The moving end of a guided rod actuator needs a plate that joins the rod to two guide shafts and takes the user's tool. The datum is the rod's shoulder, on the rod's axis, with forward positive.

- Rod: an 18 mm collar, then an M10 x 1.25 stud 19 mm long. Its nut is 16 mm across flats and 8.4 mm high.
- Guide shafts: 10 mm, at 45 mm to the left and right. Their ends lie 8 mm forward of the datum and are tapped M5.
- Tool: eight M5 screws, two rows 20 mm apart, four in a row at 30 mm pitch. It sits flat on the front, so nothing may stand proud.
- Load: 150 N push and pull, and end blows up to 1.6 kN.
- It moves with the rod, so weight counts.
- 500 are needed each year.

The plate must be light and flat, and must hold three parallel members at exact spacing. Milled 6061-T6, anodised, suits that, with the three seats cut from the back in one set-up.

It measures 105 x 30 x 20 mm. The 20 mm hides the 19 mm stud by 1 mm. The nut sits in a recess 26 mm across and 12 mm deep, which leaves room for a socket and 8 mm of metal under the nut.

The shafts enter 10.05 mm seats, 8 mm deep. Their M5 screws come from the front, with heads in 6 mm counterbores, and clamp a 6 mm web. The rod's hole is 10.2 mm, so the shafts set the plate's position and the rod is not forced sideways.

The tool's threads are 12 mm deep and blind. The inner four keep 2.5 mm of wall to the recess, and 2 mm at its chamfered mouth.

The part in OpenSCAD (millimetres):

```openscad
// Tool plate. Origin on the front face, with Z toward the rear: the rod's shoulder bears at z = 20.

$fn = 96;
eps = 0.01;

LEAD_IN = 0.5;
PITCH = 0.8;
CLEAR = 5.5;
DRILL_POINT = 140;
PLATE_CORNER = 1;
GUIDE_AT = 45;
GUIDES = [[GUIDE_AT, 0], [-GUIDE_AT, 0]];
TOOL_W = 105;
TOOL_H = 30;
TOOL_T = 20;
TOOL_PITCH = 30;
TOOL_ROWS = 20;
TOOL_THREAD = 12;
TOOL_HOLES = [for (s = [1, -1], i = [0:3]) [(i - 1.5) * TOOL_PITCH, s * TOOL_ROWS / 2]];
RECESS_D = 26;
RECESS_DEPTH = 12;
STUD_HOLE = 10.2;
SINK_D = 9.5;
SINK_DEPTH = 6;
SHAFT_SEAT_D = 10.05;
SHAFT_SEAT = 8;

function point_of(d) = d / 2 / tan(DRILL_POINT / 2);
function core_of(d) = d - PITCH;
function drilled_depth(thread) = thread + 3 * PITCH;

// A square or oblong with its corners cut.
module octagon(w, h, corner) {
    hull() {
        square([w - 2 * corner, h], center = true);
        square([w, h - 2 * corner], center = true);
    }
}

module spots(places) {
    for (p = places)
        translate(p) children();
}

module from_rear() {
    translate([0, 0, TOOL_T]) mirror([0, 0, 1]) children();
}

// A hole of the section (diameter, depth), going up from z = 0.
module cut_round(points) {
    rotate_extrude()
        polygon(concat(
            [[0, -eps], [points[0][0] / 2, -eps]],
            [for (p = points) [p[0] / 2, p[1]]]
        ));
}

module through(d, depth) {
    cut_round([[d, 0], [d, depth], [0, depth]]);
}

module tapped(d, thread) {
    core = core_of(d);
    deep = drilled_depth(thread);
    cut_round([[d, 0], [d, thread], [core, thread], [core, deep], [0, deep + point_of(core)]]);
}

// A flat-bottomed bore with a lead-in.
module seat(d, depth) {
    cut_round([[d + 2 * LEAD_IN, 0], [d, LEAD_IN], [d, depth], [0, depth]]);
}

difference() {
    linear_extrude(TOOL_T) octagon(TOOL_W, TOOL_H, PLATE_CORNER);
    seat(RECESS_D, RECESS_DEPTH);
    from_rear() seat(STUD_HOLE, TOOL_T - RECESS_DEPTH + eps);
    spots(TOOL_HOLES) tapped(5, TOOL_THREAD);
    spots(GUIDES) through(SINK_D, SINK_DEPTH);
    spots(GUIDES) through(CLEAR, TOOL_T - SHAFT_SEAT + eps);
    from_rear() spots(GUIDES) seat(SHAFT_SEAT_D, SHAFT_SEAT);
}
```
